- Slows the heat going down from an oven's heated plate into the wiring space.
- It lies in a steel well, 618 x 370 inside. The gap from the well's floor to the heater's underside is 20, filled by two of these, stacked.
- Datum: the well's centre; x right, y rearward.
- Keep clear of three grommets, 30 across, at (38, 0), (292, -76) and (292, -155).
- Also keep clear of a sensor at the centre, whose cable runs to the first grommet, of a thermal cut-out above the third, and of an earth stud at (292, -112).
- Hot face: up to 180 °C in use; allow 250 °C for a fault.
- 4,000 a year.

Two layers share 20 mm, so each is 10 thick. Soft glass-wool felt stands the fault temperature and gives a little under the heater. At 616 x 368 it drops into the well with 1 mm round it.

One stroke of a steel-rule die cuts the outline and both openings, and both layers are alike, so one die serves.

The sensor's opening is 69 x 31, long enough to hold the sensor and its cable's way to the grommet. On the right, cut-out, earth stud and two grommets share one notch, 114 long. It runs out through the edge because a closed window would leave a strip under 1 mm wide there.

The weak place is the tongue left at the front right corner. It is 9.5 wide, slightly less than the felt is thick, and needs care in handling.

The part in OpenSCAD (millimetres):

```openscad
// Blanket.

$fn = 96;

STUD_X = 292;
CUTOUT_Y = -155;
LEADS_Y = -76;
BLANKET_L = 616;
BLANKET_W = 368;
BLANKET_T = 10;  // one of two soft layers
GROMMETS = [[38, 0], [STUD_X, LEADS_Y], [STUD_X, CUTOUT_Y]];  // sensor; heater and earth; cut-out and its button
GROMMET_D = 30;

room = GROMMET_D + 1;

module rounded_rectangle(l, w, r) {
    offset(r = r)
        square([l - 2 * r, w - 2 * r], center = true);
}

module blanket() {
    linear_extrude(height = BLANKET_T)
        difference() {
            rounded_rectangle(BLANKET_L, BLANKET_W, 3);
            // room for the sensor
            translate([GROMMETS[0][0] / 2, 0])
                rounded_rectangle(GROMMETS[0][0] + room, room, 5);
            // room for the cut-out, earth stud and leads
            translate([STUD_X + 6, (CUTOUT_Y + LEADS_Y) / 2 - 2])
                rounded_rectangle(room + 12, LEADS_Y - CUTOUT_Y + room + 4, 5);
        }
}

blanket();
```
